Design the front half of a toy robot's left arm, which is bent at the elbow and ends in a lit hand. Datum: shoulder axis, seam plane; places are given as (outward, up) in mm.

- It turns on 4.9 mm studs. The fixed shoulder dome begins 2.75 mm in front of the seam and is hollow round the axis.
- A sprung lever clip grips the arm from 2.6 to 5.0 mm in front of the seam, with a saddle of 4.2 mm radius. It must click round in 30° steps at 30 N mm. With the arm down its lever points straight inward, and its two noses sit 120° to either side of the lever.
- Rear half: two 2 × 6 mm screws from behind at (14, −12) and (26, −28). They reach 3.8 mm past the seam.
- Hand: cuff 7.2 × 11.6 mm, flange 8.1 × 13.2 mm, at (31.2, −37.7), pointing 29° outward from plumb. It must be held without screws.
- Two 0.7 mm wires run from the disc's inner rim to the hand.
- 200,000 a year.

The clip needs something to grip inside the dome. I put a hub of 8.2 mm on the front of the shoulder disc, reaching to 5 mm from the seam. Twelve V notches, 0.4 mm deep, give the 30° steps. Round a 5.25 mm bore that leaves about 1.1 mm under each notch, ample for 30 N mm.

The disc is only 2.5 mm deep here, so it turns 0.25 mm clear of the dome. Beyond it the shell deepens to 8.5 mm in the upper arm and 10 in the forearm, and a passage through the elbow lets the wires by. A small notch in the disc's rim lets them in.

Two bosses of 4 mm take the screws and stand 0.8 mm past the seam, so they also line up the halves. At the wrist the opening fits the cuff but is smaller than the flange, which traps the hand when the arm is closed.

It is moulded ABS with 1.5 mm walls, 1.2 in the disc. Two shallow panels are sunk into the outside.

The part in build123d (millimetres):

```python
"""Left arm front."""

import math
from functools import cache
from build123d import *

FRONT, REAR = -1, 1  # the shells part in the plane y = 0
THIN = 1.5  # the arm's wall
DRAFT = 0.6  # bosses, ribs and bores
SHELL_DRAFT = 1.5
PILLOW = ((0, 0), (0, 0.63), (0.33, 0.98), (0.94, 1))  # the curve of a limb's edge: share of its drawing in, and of its depth
FIT = 0.1  # gap round a trapped piece
RUN = 0.25  # play of a moulded pivot
SMALL_SCREW = (2, 6, 3.8, 1.65)
SPIGOT = 0.8  # a boss enters the post that faces it
SHOULDER_PIN = 5
ARM_DISC_R, ARM_DISC_T = 9.9, 2.5
ARM_AIM = -38
UPPER_ARM, UPPER_ARM_DEPTH = ((11.7, 6.3, 1.5, 4.2), (26, -12.6, 8, 3), (15, -27.7, 5.5, 3.8), (2.7, -12.5, 1.5, 1), (9.3, -5.2, 4, 1)), 8.5
FOREARM, FOREARM_DEPTH = ((28.6, -8.7, 3.5, 4.5), (35.6, -24, 5, 4.5), (36.6, -34.7, 1.5, 1), (25, -41.2, 4, 3), (17.3, -34.5, 4, 3.5), (13, -25.7, 2.5, 2.5)), 10
ARM_PANELS, PANEL_DEPTH = (((12, -3), (18.7, -11.8), (14.3, -18.6), (7.6, -11.6)), ((27.6, -18.9), (30.9, -28.8), (30.8, -32.4), (25.9, -35.7), (19.6, -27.3))), 0.3  # sunk into upper arm and forearm
ARM_SCREWS = ((14, -12), (26, -28))
ELBOW = ((17, -16.5), (23.5, -22))  # the passage between the two
ARM_WIRE_AIM = 162
WRIST, WRIST_AIM = (31.2, -37.7), 29.3
ARM_LEVER_AIM = 180
NOTCHES, NOTCH_SPAN = 12, 7  # round the hub; half the angle that each takes
ARM_HUB_R, ARM_NOTCH = 4.1, 0.4  # the notch's depth
CLIP_Y = (-2.6, -5)
CUFF = (7.2, 11.6)
CUFF_Z = (1.95, 3)


def slope(degrees):
    return math.tan(math.radians(degrees))


def polar(radius, degrees, about=(0, 0)):
    return about[0] + radius * math.cos(math.radians(degrees)), about[1] + radius * math.sin(math.radians(degrees))


def inset(points, by):
    """The polygon with each edge moved inward; by is one size, or one for each edge."""
    count = len(points)
    by = by if isinstance(by, list) else [by] * count
    turn = math.copysign(1, sum(a[0] * b[1] - b[0] * a[1] for a, b in zip(points, (*points[1:], points[0]))))
    lines = []
    for a, b, move in zip(points, (*points[1:], points[0]), by):
        long = math.dist(a[:2], b[:2])
        nx, nz = -turn * (b[1] - a[1]) / long, turn * (b[0] - a[0]) / long
        lines.append((nx, nz, nx * a[0] + nz * a[1] + move))
    return [((c * e - b * f) / (a * e - b * d), (a * f - c * d) / (a * e - b * d)) for (a, b, c), (d, e, f) in zip((lines[-1], *lines), lines)]


def fore(u, v, w):
    """Outlines of pieces that are pulled along y are drawn in x and z."""
    return Vector(u, w, v)


def prism(points, start, end, draft=DRAFT, frame=fore):
    """A polygon drawn at start and narrowing toward end."""
    ends = ((points, start), (inset(points, abs(end - start) * slope(draft)), end))
    return Solid.make_loft([Wire.make_polygon([frame(*p[:2], w) for p in outline]) for outline, w in ends], ruled=True)


def oblong(u0, u1, v0, v1):
    return ((u0, v0), (u1, v0), (u1, v1), (u0, v1))


def bar(a, b, width):
    """The outline of a strip from a to b."""
    du, dv = ((q - p) * width / 2 / math.dist(a, b) for p, q in zip(a, b))
    return ((a[0] + dv, a[1] - du), (b[0] + dv, b[1] - du), (b[0] - dv, b[1] + du), (a[0] - dv, a[1] + du))


def pin(at, d, start, end, draft=DRAFT, frame=fore):
    """A round boss or hole of diameter d at start, narrowing toward end (widening, if the draft is negative)."""
    base = Plane(frame(*at, start), z_dir=frame(0, 0, end - start))
    if not draft:
        return Solid.make_cylinder(d / 2, abs(end - start), base)
    return Solid.make_cone(d / 2, d / 2 - abs(end - start) * slope(draft), abs(end - start), base)


def turned(profile, axis=Axis.Z):
    """A profile of (radius, height) turned about an axis."""
    return Plane(axis.position, z_dir=axis.direction) * Solid.revolve(Face(Wire.make_polygon([(r, 0, h) for r, h in profile])), 360, Axis.Z)


def pillow(outline, depth, side, wall=0.0, taper=(0, 0), frame=fore, past=0.4):
    """Half of a cushion-shaped body: the outline lies in the parting, and each edge draws in toward the full depth.
    taper: how the depth grows along the outline's two axes. With wall: the room inside, which reaches past the parting."""
    lengths = [math.dist(a[:2], b[:2]) for a, b in zip(outline, (*outline[1:], outline[0]))]
    low, sections = -past * bool(wall), []
    for drawn, rise in PILLOW:
        moves = [wall + slope(SHELL_DRAFT) * depth * rise + max(row[3] - 0.8 * max(wall, 0), 0) * drawn for row in outline]
        points = [frame(u, v, side * (low + (depth + taper[0] * u + taper[1] * v - wall - low) * rise)) for u, v in inset(outline, moves)]
        corners = [(p + (points[i - 1] - p) * (outline[i][2] / lengths[i - 1]), p, p + (points[(i + 1) % len(points)] - p) * (outline[i][2] / lengths[i])) for i, p in enumerate(points)]
        sections.append([span for a, b in zip(corners, (*corners[1:], corners[0])) for span in (a, (a[2], b[0]))])
    ends = [Face(Wire([Edge.make_bezier(*span) for span in section])) for section in (sections[0], sections[-1])]
    return Solid(Shell([*ends, *(Face.make_bezier_surface([list(span) for span in patch]) for patch in zip(*sections))])).fix()


@cache
def arm_skin(side, wall=0.0):
    """The bodies of the left arm: shoulder disc, stalk, upper arm, elbow and forearm."""
    thin, low = min(wall, 0.8 * wall), -0.4 * side * bool(wall)
    disc = pin((0, 0), 2 * (ARM_DISC_R - thin), low, side * (ARM_DISC_T - thin), SHELL_DRAFT)
    stalk = prism(bar(polar(5, ARM_AIM), polar(16, ARM_AIM), 10 - 2 * thin), low, side * (ARM_DISC_T - thin), SHELL_DRAFT)
    elbow = prism(bar(*ELBOW, 9 - 2 * wall), low, side * (5 - wall), SHELL_DRAFT)
    return [disc, stalk, pillow(UPPER_ARM, UPPER_ARM_DEPTH, side, wall), elbow, pillow(FOREARM, FOREARM_DEPTH, side, wall)]


def seat(meet, way=1):
    """Where the screw's head bears."""
    return meet + way * (SPIGOT + 1.4)


def post(at, screw, meet, outer, frame=fore):
    return pin(at, screw[2] + 2.8, meet, outer, -DRAFT, frame)


def well(at, screw, meet, outer, frame=fore, grow=0.0):
    way = math.copysign(1, outer - meet)
    return pin(at, screw[2] + 0.4 + 2 * grow, seat(meet, way) - way * grow, outer, -DRAFT, frame)


def post_holes(at, screw, meet, outer, frame=fore):
    way = math.copysign(1, outer - meet)
    return [well(at, screw, meet, outer, frame), pin(at, screw[0] + 0.25, meet, meet + 3 * way, 0, frame), pin(at, 2 * screw[0] + 0.2, meet - way, meet + way * SPIGOT, 0, frame)]


def boss(at, screw, top, outer, frame=fore):
    return pin(at, 2 * screw[0], top, outer, -DRAFT, frame)


def pilot(at, screw, top, bottom, frame=fore):
    """The pilot hole of a thread-forming screw, with its lead-in."""
    r, deep = 0.4 * screw[0], abs(bottom - top)
    return turned(((0, -0.1), (r + 0.4, -0.1), (r, 0.3), (r - deep * slope(DRAFT), deep), (0, deep)), Axis(frame(*at, top), frame(0, 0, bottom - top)))


WRIST_PLACE = Pos(fore(*WRIST, 0)) * Rot(0, -WRIST_AIM, 0)


def arm_openings(side, grow=0.0):
    """The wrist's window and the notch for the lamp's wires."""
    wrist = WRIST_PLACE * prism(oblong(-CUFF[0] / 2 - 0.15 - grow, CUFF[0] / 2 + 0.15 + grow, -4, CUFF_Z[1]), -side, side * (CUFF[1] / 2 + FIT + grow))
    return [wrist, prism(bar(polar(7, ARM_WIRE_AIM), polar(13, ARM_WIRE_AIM), 3 + 2 * grow), -side, side * (1.2 + grow), 0)]


def notch(radius, depth, aim):
    """A V in the rim of a hub."""
    return [polar(radius + less, aim + way * NOTCH_SPAN) for way, less in ((1, 0.05), (0, -depth), (-1, 0.05))]


@cache
def arm_half(side):
    depths = (UPPER_ARM_DEPTH, FOREARM_DEPTH)
    with BuildPart() as arm:
        add(arm_skin(side))
        add(arm_skin(side, THIN), mode=Mode.SUBTRACT)
        add(pin((0, 0), SHOULDER_PIN + 3, 0, side * 2, 0))
        add([pin((0, 0), SHOULDER_PIN + RUN, -4, 4, 0), *arm_openings(side)], mode=Mode.SUBTRACT)
        if side == REAR:
            add([post(at, SMALL_SCREW, 0, depth - 1) for at, depth in zip(ARM_SCREWS, depths)])
            add([hole for at in ARM_SCREWS for hole in post_holes(at, SMALL_SCREW, 0, 15)], mode=Mode.SUBTRACT)
        else:
            add([boss(at, SMALL_SCREW, SPIGOT, 1 - depth) for at, depth in zip(ARM_SCREWS, depths)])
            add([pilot(at, SMALL_SCREW, SPIGOT, THIN - depth) for at, depth in zip(ARM_SCREWS, depths)], mode=Mode.SUBTRACT)
            with BuildSketch(Plane.XZ.offset(ARM_DISC_T - 0.5)):  # the notched hub that the clip grips
                Circle(ARM_HUB_R)
                Circle((SHOULDER_PIN + RUN) / 2, mode=Mode.SUBTRACT)
                with PolarLocations(0, NOTCHES, ARM_LEVER_AIM):
                    Polygon(*notch(ARM_HUB_R, ARM_NOTCH, 0), (ARM_HUB_R + 1, 0), align=None, mode=Mode.SUBTRACT)
            extrude(amount=0.5 - ARM_DISC_T - CLIP_Y[1])
        mouth = ARM_DISC_T if side == REAR else CLIP_Y[1]
        add(pin((0, 0), SHOULDER_PIN + RUN + 0.6, mouth, mouth - 0.4 * side, 45), mode=Mode.SUBTRACT)  # the bore's lead-in
        add([prism(panel, side * (depth - PANEL_DEPTH), side * (depth + 0.2), -20) for panel, depth in zip(ARM_PANELS, depths)], mode=Mode.SUBTRACT)
    return arm.part


result = arm_half(FRONT)
```
